- The removable front of a ball launcher's control box, carrying everything the coach presses or turns.
- Datum: the housing's bottom edge and its midline.
- Housing: 108 mm wide, 168 mm high; above 109 mm it narrows to 66 mm at the top. A soft foam seal lies on its rim.
- Posts with M4 threads: at 15 mm height, 45 mm to each side, and at 121 mm height on the midline.
- Controls: start button and latching stop button (16 mm barrels, 33 mm deep, stop head 24 mm), an 8 mm lamp, and two speed controls with 7 mm bushes and knobs 27 mm across.
- Behind it: a circuit board up to 114 mm height.
- In front: a handwheel of 51 mm radius, centred 18 mm below the bottom edge.
- Gloved hands, rain.
- 150 a year.

The handwheel covers the lower middle of the face, so the controls go above it, in two rows. The buttons are at 139 mm height, 21 mm to each side, where their deep barrels pass over the board. The lamp sits between them. The speed controls are at 98 mm, 25 mm to each side, which leaves 23 mm between the knobs for gloved fingers.

The face is a flat 2 mm sheet of 5052, laser cut. It has no folds: the housing gives the depth, and a flat plate presses evenly on the foam. It stands 1 mm over the housing all round, so the seal is covered to its edge.

The control holes are 0.4 mm larger than the barrels, which leaves room for paint. Three 4.5 mm holes meet the posts. The lower two lie just outside the handwheel's rim, so a key reaches them with the wheel in place.

CAD program (CadQuery, mm):

```python
"""Panel face. Comes off with its buttons and knobs, whose leads are plugged into the board.

y is the height above the ground: the housing's bottom edge lies at y = 316, and its midline at x = 0.
"""

import cadquery as cq

CLEAR = {3: 3.4, 4: 4.5, 5: 5.5, 6: 6.6, 8: 9, 10: 11}
PANEL_PLAY = 0.4
SHEET_T = 2
PANEL_W = 108
PANEL_TOP_W = 66
PANEL_Z = 316
PANEL_SHOULDER = 425
PANEL_TOP = 484
GASKET_OUT = 1
BUTTON_X, BUTTON_Z, KNOB_X, KNOB_Z = 21, 455, 25, 414
BUTTON_HOLE, POT_HOLE, LAMP_HOLE = (d + PANEL_PLAY for d in (16, 7, 8))
PANEL_POSTS = [(-45, 331), (45, 331), (0, 437)]
PANEL_OUTLINE = [(-PANEL_W / 2, PANEL_Z), (PANEL_W / 2, PANEL_Z), (PANEL_W / 2, PANEL_SHOULDER), (PANEL_TOP_W / 2, PANEL_TOP), (-PANEL_TOP_W / 2, PANEL_TOP), (-PANEL_W / 2, PANEL_SHOULDER)]

face = cq.Workplane("XY").polyline(PANEL_OUTLINE).close().offset2D(GASKET_OUT, "arc").extrude(SHEET_T)
for diameter, spots in ((BUTTON_HOLE, [(-BUTTON_X, BUTTON_Z), (BUTTON_X, BUTTON_Z)]), (POT_HOLE, [(-KNOB_X, KNOB_Z), (KNOB_X, KNOB_Z)]), (LAMP_HOLE, [(0, BUTTON_Z)]), (CLEAR[4], PANEL_POSTS)):
    face = face.faces(">Z").workplane(origin=(0, 0, 0)).pushPoints(spots).hole(diameter)

result = face
```
